To tell a crane that its fork is home, two inductive switches look up at the steel underside of a sliding stage, each at a target of its own. This part is that target. The switches are 12 mm in diameter and have a range of 4 mm; their faces lie 7 mm below the underside. With the stage at centre, each switch's axis is 3 mm inside one end of its target, at opposite ends for the two, so both are on only within 3 mm of centre. The stage travels up to 940 mm either way and must not touch the switches. Cold and grease are normal here, there is no load to speak of, and 200 pieces a year are enough.

The stage itself is steel, so the target has to stand out from it. At 5 mm thick it passes the switch at 2 mm, well inside the 4 mm range, while the bare underside stays 7 mm away and out of range.

The width is 12 mm, the same as the switch. The length is 30 mm: each switch stays on from 3 mm on one side of centre to 27 mm on the other, and the two overlap only within ±3 mm. The ends do the switching, so they are sawn square and left straight.

S355 flat bar is magnetic, cheap and needs only cutting and drilling. Two M4 countersunk screws, 16 mm apart, hold the flag and keep it from turning. Their heads lie flush, so nothing reaches into the 2 mm gap.

The model, in FreeCAD:

```python
"""Flag, drawn upside down: z = 0 lies against the stage's underside, and z runs down toward the switch."""

import FreeCAD as App
import Part
from FreeCAD import Vector

FLAG = (12, 30, 5)
FLAG_SCREWS = 16
SIDES = (-1, 1)
CLEARANCE = {2.5: 2.9, 4: 4.5, 6: 6.6, 8: 9, 10: 11, 12: 13.5, 16: 17.5}


def sunk(at, size, through):
    """For a countersunk screw, ISO 10642."""
    d = CLEARANCE[size]
    countersink = round(2.24 * size, 2)
    depth = through + 1
    hole = Part.makeCylinder(d / 2, depth, at - Vector(0, 0, depth))
    head = Part.makeCone(0, countersink / 2, countersink / 2, at - Vector(0, 0, countersink / 2))
    return [hole, head]


def flag_holes(sizes, apart):
    holes = []
    for side in SIDES:
        holes += sunk(Vector(0, side * apart / 2, sizes[2]), 4, sizes[2])
    return holes


sizes = FLAG
apart = FLAG_SCREWS

part = Part.makeBox(*sizes, Vector(-sizes[0] / 2, -sizes[1] / 2, 0))
for hole in flag_holes(sizes, apart):
    part = part.cut(hole)

result = part.removeSplitter()
Part.show(result)
```
